Body of a dispensing head: it hangs on a sideways carriage and guides a vertical slide. Datum: the motor's axis on the back face; x to the right, d downward.
- NEMA 23 motor with brake, from behind: pilot 38.1, holes on a 47.14 square.
- Carriage against the back face: M4 at x = -17 and 55, d = 60 and 158.5.
- One 15 mm profile rail, 200 long, at x = 31, middle at d = 95, seat 15 ahead of the back face; M3 every 40 mm.
- Idler plate at d = 189, on a face 6 ahead of the back: M4 at d = 173 and 208.
- The slide is 89 wide, centred on x = 17, and leaves through the front.
- Behind: air valve, M3 at x = 16 and 46, d = -53; cable bracket, M4 at x = 45 and 59, d = 1.
- Stop pins, 8 mm, at x = 31, d = -13 and 203; home sensor, M3 at x = -2 and 8, d = -26, its lead from behind at x = -5, d = -37; a clip for air tubes, M4, on the right side at d = 105.
- A sheet cover closes top, bottom and front.
- Load: slide and payload 58 N; belt 70 N. 400 a year.

A channel open to the front suits a slide that must come out there. Extruded in 6063, it gives back, side walls and rail rib in one piece, 104 wide, 74 deep and 312 long.

The 6 mm back takes the motor from behind and the idler plate from the front, so the belt runs inside. The rail's rib is extruded 16.5 high, from the back face, and milled to 15, with a shoulder left along one edge that sets the rail straight. The rail stands beside the belt, not under it, which keeps the head shallow.

The side walls are only 2.5 thick, since the back carries the load. Each has a bead inside, 7 wide, whose ends, like those of the back, take the cover's M3 screws; the right one also holds a clip for the air tubes. The beads pass the slide with 1 mm to spare on each side, so the slide must be set straight.

The carriage's screws go in from the front, before the slide is built in.

The part in FreeCAD (millimetres):

```python
"""Head housing. The origin is the brief's datum, but here x runs downward (the brief's d), y to the right (the brief's x) and z forward."""

import FreeCAD as App
import Part
from FreeCAD import Vector

PITCH = {3: 0.5, 4: 0.7, 5: 0.8, 6: 1.0}  # metric coarse threads
CLEAR = {3: 3.4, 4: 4.5, 5: 5.5, 6: 6.6}  # ISO 273 clearance holes
SHEET = 1.5
MOTOR_P = 47.14
MOTOR_SEAT = 38.2
MOTOR_SCREWS = [(x * MOTOR_P / 2, y * MOTOR_P / 2) for x in (-1, 1) for y in (-1, 1)]
WEB = 6
HOME = 45
Z_TRAVEL = 100
Z_SPAN = 189
SEAT_STOCK = 1.5
Z_RAIL_Y, Z_RAIL_L, Z_RAIL_PITCH, Z_RAIL_SEAT = 31, 200, 40, 15
RAIL_15 = dict(w=15, h=10, waist=12.6, top=16, gap=4, block=(42.1, 32), steel=26.7, holes=(20, 25), deep=4, apart=50)
TENSIONER_SCREWS_X = (-16, 19)
SENSOR_X = -26
SENSOR_SCREWS_Y = (-2, 8)
SENSOR_WAY = (-37, -5)
SENSOR_WAY_D = 10
BUFFER_D = 14.5
PIN_PRESS = 7.98


def rail_holes(length, pitch):
    count = length // pitch
    return [(k - (count - 1) / 2) * pitch for k in range(count)]


Z_RAIL_X = HOME + Z_TRAVEL / 2
Z_RAIL_SCREWS = [(Z_RAIL_X + x, Z_RAIL_Y) for x in rail_holes(Z_RAIL_L, Z_RAIL_PITCH)]
Z_BUFFERS = [(Z_RAIL_X + s * (Z_RAIL_L + BUFFER_D + 1) / 2, Z_RAIL_Y) for s in (-1, 1)]
BEAM_WEB_Y = 198
X_AXIS_Z = 467
X_ARMS, X_ARM_TOP = ((-55, -46), (43.5, 52.5)), 52
HEAD_X, HEAD_HALF, HEAD_Z = -137, 52, (342, 657)
HEAD_BACK = BEAM_WEB_Y - X_ARM_TOP
HEAD_DEEP, HEAD_WALL, HEAD_BEAD = 74, 2.5, (6.5, 7, 42)
Z_MOTOR_X, Z_MOTOR_Z, Z_RIB = -17, 575, (20, 41)
HEAD_SCREWS = [(x, X_AXIS_Z + sum(arm) / 2) for x in (-34, 38) for arm in X_ARMS]  # x from the head's middle
HOOD_SCREWS = [(s * x, HEAD_BACK - d) for s in (-1, 1) for x, d in ((30, WEB / 2 + 0.5), (HEAD_HALF - 3.5, HEAD_BEAD[2]))]
SHELF_SCREWS = [(28, 574), (42, 574)]
SOLENOID_X, SOLENOID_Z, SOLENOID_HOLES = 14, 628, 30
TUBE_CLIP_Z = 470  # holds the valve's two air tubes on the head's right side
UP, DOWN, FRONT = Vector(0, 0, 1), Vector(0, 0, -1), Vector(0, -1, 0)
BACK, LEFT, RIGHT = Vector(0, 1, 0), Vector(-1, 0, 0), Vector(1, 0, 0)
Z_AXIS = App.Placement(Vector(HEAD_X + Z_MOTOR_X, HEAD_BACK, Z_MOTOR_Z), App.Rotation(DOWN, RIGHT, FRONT, "ZXY"))


def on(z, points):
    return [Vector(x, y, z) for x, y in points]


def within(frame, points):
    """Points of the machine, in the frame of an axis."""
    return [frame.inverse().multVec(p) for p in points]


def holes(body, points, way, d, depth):
    """Round holes into a face that looks the given way."""
    return body.cut([Part.makeCylinder(d / 2, depth, p, way * -1) for p in points])


def tapped(body, points, way, d, depth):
    """Blind threads; the tap drill goes three pitches deeper."""
    body = holes(body, points, way, d - PITCH[d], depth + 3 * PITCH[d])
    return holes(body, points, way, d, depth)


def soften(section, r=0.5):
    """Rounds the corners of an extruded section, as its die needs."""
    return section.makeFillet(r, [e for e in section.Edges if e.BoundBox.XLength > 1])


def drive_seats(body, span, rail_screws, buffers, seat):
    """What the back has for the drive: the motor's pilot and threads, the holes for the stop pins and the sensor's lead, and the threads for rail, idler plate and sensor."""
    body = holes(body, [Vector(0, 0, WEB + 1)], UP, MOTOR_SEAT, WEB + 1)
    body = holes(body, on(seat, MOTOR_SCREWS), UP, 4, seat)
    body = holes(body, on(seat, MOTOR_SCREWS), UP, CLEAR[4], seat - WEB - 1)
    body = tapped(body, on(seat, rail_screws), UP, 3, 8)
    body = holes(body, on(seat, buffers), UP, PIN_PRESS, seat)
    body = holes(body, [Vector(span + x, 0, WEB) for x in TENSIONER_SCREWS_X], UP, 4, WEB)
    body = holes(body, [Vector(SENSOR_X, y, WEB) for y in SENSOR_SCREWS_Y], UP, 3, WEB)
    return holes(body, on(WEB, [SENSOR_WAY]), UP, SENSOR_WAY_D, WEB)


def on_head(points, y=HEAD_BACK):
    """Places across the head's face, in the frame of the Z axis."""
    return within(Z_AXIS, [Vector(HEAD_X + x, y, z) for x, z in points])


def housing_section(x):
    left, right = -HEAD_HALF - Z_MOTOR_X, HEAD_HALF - Z_MOTOR_X
    rib_top = Z_RAIL_SEAT + SEAT_STOCK
    bead_low, bead_high = HEAD_BEAD[2] - HEAD_BEAD[1] / 2, HEAD_BEAD[2] + HEAD_BEAD[1] / 2
    points = [
        (left, 0),
        (right, 0),
        (right, HEAD_DEEP),
        (right - HEAD_WALL, HEAD_DEEP),
        (right - HEAD_WALL, bead_high),
        (right - HEAD_BEAD[0], bead_high),
        (right - HEAD_BEAD[0], bead_low),
        (right - HEAD_WALL, bead_low),
        (right - HEAD_WALL, WEB),
        (Z_RIB[1], WEB),
        (Z_RIB[1], rib_top),
        (Z_RIB[0], rib_top),
        (Z_RIB[0], WEB),
        (left + HEAD_WALL, WEB),
        (left + HEAD_WALL, bead_low),
        (left + HEAD_BEAD[0], bead_low),
        (left + HEAD_BEAD[0], bead_high),
        (left + HEAD_WALL, bead_high),
        (left + HEAD_WALL, HEAD_DEEP),
        (left, HEAD_DEEP),
    ]
    return Part.Face(Part.makePolygon([Vector(x, y, z) for y, z in points + points[:1]]))


HOUSING_ENDS = (Z_MOTOR_Z - HEAD_Z[1] + SHEET, Z_MOTOR_Z - HEAD_Z[0] - SHEET)
SOLENOID_SCREWS = [(SOLENOID_X + s * SOLENOID_HOLES / 2, SOLENOID_Z) for s in (-1, 1)]

length = HOUSING_ENDS[1] - HOUSING_ENDS[0]
part = soften(housing_section(HOUSING_ENDS[0]).extrude(Vector(length, 0, 0)))
part = part.cut(Part.makeBox(length, Z_RAIL_Y + RAIL_15["w"] / 2 - Z_RIB[0], SEAT_STOCK, Vector(HOUSING_ENDS[0], Z_RIB[0], Z_RAIL_SEAT)))
part = drive_seats(part, Z_SPAN, Z_RAIL_SCREWS, Z_BUFFERS, Z_RAIL_SEAT)
part = holes(part, on_head(HEAD_SCREWS), DOWN, CLEAR[4], WEB)
part = holes(part, on_head(SHELF_SCREWS), DOWN, 4, WEB)
part = holes(part, on_head(SOLENOID_SCREWS), DOWN, 3, WEB)
part = holes(part, on_head([(HEAD_HALF, TUBE_CLIP_Z)], HEAD_BACK - HEAD_BEAD[2]), BACK, 4, HEAD_BEAD[0])
for z, way in ((HEAD_Z[1] - SHEET, LEFT), (HEAD_Z[0] + SHEET, RIGHT)):
    part = tapped(part, within(Z_AXIS, [Vector(HEAD_X + x, y, z) for x, y in HOOD_SCREWS]), way, 3, 6)

result = part.removeSplitter()
Part.show(result)
```
